A small camera, 20 mm in diameter, sits in a block, 33 mm wide and 34.5 mm high, and has to be held there without turning, in spray and ash. Its 23 mm collar lies flush with the block's front once the O-ring behind it is squeezed from 1.5 to 1.15 mm. The part wanted here keeps it so. From the camera's axis, the block offers four M3 threads at ±11 by ±11 mm. A bracket's top lies 18 below the axis, and nothing may reach lower. The lens end must stay free, and no screw head should stand out to catch ash. The yearly number is 160.

The collar needs only a flat face pressed against it, so a laser-cut plate of 5052 does the job, with the screw holes countersunk afterwards. Its 20.2 mm opening passes the camera and covers 1.4 mm of the collar all round.

M3 countersunk heads go 1.9 mm deep. In 3.04 mm sheet that leaves 1.2 mm under the cone, and the heads lie flush. At the surface each countersink is about 6.7 mm across, which leaves 2 mm of metal to the opening. The plate is 36 mm wide and 35.7 mm high with 2 mm corners, and it laps the block by 1.5 mm at each side. Its lower edge stands 0.3 mm above the bracket's top. A full 36 mm square would lie right on the bracket, with no gap, and one cut 0.1 mm too low would foul it before the screws could centre the plate.

The part in CadQuery (millimetres):

```python
"""Bezel. The origin lies on the bracket's top, 18 below the camera's axis, in the plane of the block's front; z points up, and the camera looks toward -y."""

import cadquery as cq

EYE_Z = 18
EYE_D = 20
BEZEL_W, BEZEL_T, BEZEL_HOLE = 36, 3.04, 11
BEZEL_GAP = 0.3  # from the bracket's top to the lower edge
CLEAR = {2: 2.4, 2.5: 2.9, 3: 3.4, 4: 4.5, 5: 5.5, 6: 6.6, 8: 9, 12: 13}


def countersink(places, m):
    """For ISO 10642 heads."""
    return places.cskHole(CLEAR[m], 2 * (m / 2 + 0.62 * m), 90)


bezel = (
    cq.Workplane("XZ", origin=(0, 0, BEZEL_GAP))
    .box(BEZEL_W, EYE_Z + BEZEL_W / 2 - BEZEL_GAP, BEZEL_T, centered=(True, False, False))
    .edges("|Y")
    .fillet(2)
    .faces("<Y")
    .workplane(origin=(0, 0, EYE_Z))
    .hole(EYE_D + 0.2)
)

BEZEL_SCREWS = (
    bezel.faces("<Y")
    .workplane(origin=(0, 0, EYE_Z))
    .rect(2 * BEZEL_HOLE, 2 * BEZEL_HOLE, forConstruction=True)
    .vertices()
)

result = countersink(BEZEL_SCREWS, 3)
```
